The camera of a washing drone looks out through a tinted, curved pane, which needs a frame that hides its edge and guards it from scrapes. Take the axis of the housing's round front as datum, angles to each side of straight ahead. The front has a radius of 60 mm, is 40 mm high and reaches 43° to each side. The pane lies on it, 1.5 mm thick and 30 mm high, and reaches 36° to each side, centred in height. The frame is bonded on the same face round the pane. It sees spray, detergent and light knocks, but no working load. One machine has one, so 300 a year.

A thin curved frame, 300 a year and no load: I print it in PA12 powder, which gives the curve without a mould or a bending form.

It is a band on the 60 mm radius, 2 mm thick, so it stands 0.5 mm prouder than the pane and takes a scrape first. It uses the full 40 mm of height and reaches 42° to each side, just inside the ends of the round front.

The opening is 30.8 mm high and reaches 36.4° to each side. That leaves 0.4 mm all round the pane, enough for the print's tolerance and a line of adhesive. The border is then 4.6 mm wide above and below and nearly 6 mm at the ends, which is ample for bonding.

CAD program (OpenSCAD, mm):

```openscad
// Nose bezel.

$fn = 360;

NOSE_ARC_R = 60;
NOSE_ZS = [378, 418];
BEZEL_ANGLE = 42;
WINDOW_ANGLE = 36;
WINDOW_H = 30;
BEZEL_T = 2;

// A band on the round front, about the centre of its arc, reaching angle to each side of -y.
module nose_band(radius, thickness, angle, height) {
    rotate([0, 0, -90 - angle])
        rotate_extrude(angle = 2 * angle)
            translate([radius, -height / 2])
                square([thickness, height]);
}

difference() {
    nose_band(NOSE_ARC_R, BEZEL_T, BEZEL_ANGLE, NOSE_ZS[1] - NOSE_ZS[0]);
    nose_band(NOSE_ARC_R - 1, BEZEL_T + 2, WINDOW_ANGLE + 0.4, WINDOW_H + 0.8);
}
```
